An upright stainless plate at the back of a sprayer, 600 mm wide, 340 mm high and 10 mm thick with 15 mm corner radii, carries a spray boom at 160 mm on each side of its centre but is held by posts only 52 mm from it; this piece stiffens its top edge. Taking the plate's front face and top edge as datum, the post caps end 11 mm below the edge and the tank's wall stands 140 mm ahead. A branch on a boom bends the plate in plan with about 130 N m; the place is wet with spray, and 120 pieces are needed a year.

The plate is strong enough for 130 N m but soft, because it bends across its 10 mm. Its second moment in that direction is 340 × 10³ / 12 = 28,000 mm⁴. A rib set edge-on to the bending helps most, so I lay a flat strip along the top, pointing forward.

At 80 × 4 mm the strip alone has 4 × 80³ / 12 = 171,000 mm⁴, six times the plate's. It passes 7 mm over the post caps and stays 60 mm clear of the tank.

Its length of 570 mm is the straight part of the plate's top edge between the corner radii, so the weld runs straight. The two free corners are rounded to 15 mm, as people reach past them. It is cut by laser from 304 sheet, the plate's own material, so the joint needs no coating.

The model, in build123d:

```python
"""Plate flange.

The origin is the middle of the strip, with y forward and z up. The edge at y = -40 is welded to the plate's front face,
and the upper side, z = 2, is level with the plate's top edge.
"""

from build123d import *

CUT = Mode.SUBTRACT
PLATE_FLANGE = (570, 80, 4)


def rod(d, a, b, mode=Mode.ADD, d_end=None):
    """A cylinder, or with d_end a cone, from point a to point b."""
    a, b = Vector(a), Vector(b)
    foot = (Align.CENTER, Align.CENTER, Align.MIN)
    with Locations(Plane(a, z_dir=b - a)):
        if d_end is None:
            Cylinder(d / 2, (b - a).length, align=foot, mode=mode)
        else:
            Cone(d / 2, d_end / 2, (b - a).length, align=foot, mode=mode)


def tap_drill(d, pitch):
    return round(d - pitch, 1)


def drill(bores):
    for bore in bores:
        start, way = Vector(bore.at), Vector(bore.along)
        rod(bore.d, start - way, start + way * (bore.thread or bore.depth), CUT)
        if bore.thread:
            core, floor = tap_drill(bore.d, bore.pitch), start + way * bore.depth
            rod(core, start, floor, CUT)
            rod(core, floor, floor + way * 0.3 * core, CUT, 0)


def plate(outline, t, bores=()):
    """A flat piece about z = 0."""
    with BuildPart() as piece:
        extrude(outline.sketch, t / 2, both=True)
        drill(bores)
    return piece.part


with BuildSketch() as outline:
    Rectangle(*PLATE_FLANGE[:2])
    fillet(outline.vertices().group_by(Axis.Y)[-1], 15)

result = plate(outline, PLATE_FLANGE[2])
```
